A push button on top of a foam sprayer needs a waterproof, flexible cover that a finger presses through. The datum is the floor of a round dish in the hood.

The dish is 16.0 mm across at its floor. The floor is 1.5 mm thick and has a central 13 mm hole. Below it is a bore 14.9 mm across. The button's end is a cross 4.6 mm wide that stands 2.1 mm above the datum and moves down 2.5 mm. The button also has a wide disc whose top lies 3.7 mm below the datum at rest, so nothing may reach that far.

Suds and wet hands are normal, from 5 to 40 °C. Lamps under the button have to show through. The cover goes on from outside, after the hood is closed. Yearly need: 200,000.

Translucent silicone lets the lamps show, stands detergent and stretches enough to be pushed in from outside. It is compression moulded, and its bead strips out of the mould.

The rim is a grommet. Its waist is 13.4 mm across in the 13 mm hole, and its groove is 1.4 mm high on a 1.5 mm floor, so it is squeezed both ways. The bead below is 14.4 mm across, which holds it under the floor yet fits the bore. It ends 3.0 mm down, 0.7 mm clear of the button's disc.

Between rim and centre runs a cone about 0.6 mm thick. It rises 1.5 mm over a 2.8 mm width. Pressed 2.5 mm, it ends 1.0 mm the other way. Its slant is 3.2 mm at rest and the pressed position needs only 3.0 mm, so it folds through without being stretched. The centre is about 1 mm thick, where the button pushes.

The part in FreeCAD (millimetres):

```python
"""Button boot. Translucent. Its rim is a grommet in the hood; its thin cone follows the button"""

import math

import FreeCAD as App
import Part
from FreeCAD import Vector

BOOT_HOLE = 13
BOOT_GRIP = 1.5
BOOT_DISH = 16

waist, low = BOOT_HOLE / 2 + 0.2, 0.1 - BOOT_GRIP
rim, rounding = BOOT_DISH / 2 - 0.2, 0.5

inside = Part.makePolygon([
    Vector(0, 0, 2.1),
    Vector(2.5, 0, 2.1),
    Vector(5.3, 0, 0.6),
    Vector(5.3, 0, low - 1.6),
    Vector(waist - 0.3, 0, low - 1.6),
    Vector(waist + 0.5, 0, low - 0.4),
    Vector(waist + 0.5, 0, low),
    Vector(waist, 0, low),
    Vector(waist, 0, 0),
    Vector(rim, 0, 0),
    Vector(rim, 0, 1.2 - rounding),
])
bend = rounding * (1 - math.sqrt(0.5))
corner = Part.Arc(
    Vector(rim, 0, 1.2 - rounding),
    Vector(rim - bend, 0, 1.2 - bend),
    Vector(rim - rounding, 0, 1.2),
).toShape()
outside = Part.makePolygon([
    Vector(rim - rounding, 0, 1.2),
    Vector(5.5, 0, 1.2),
    Vector(2.7, 0, 2.7),
    Vector(2.5, 0, 3.1),
    Vector(0, 0, 3.2),
    Vector(0, 0, 2.1),
])

profile = Part.Face(Part.Wire(inside.Edges + [corner] + outside.Edges))
boot = profile.revolve(Vector(0, 0, 0), Vector(0, 0, 1), 360)

result = boot
Part.show(result)
```
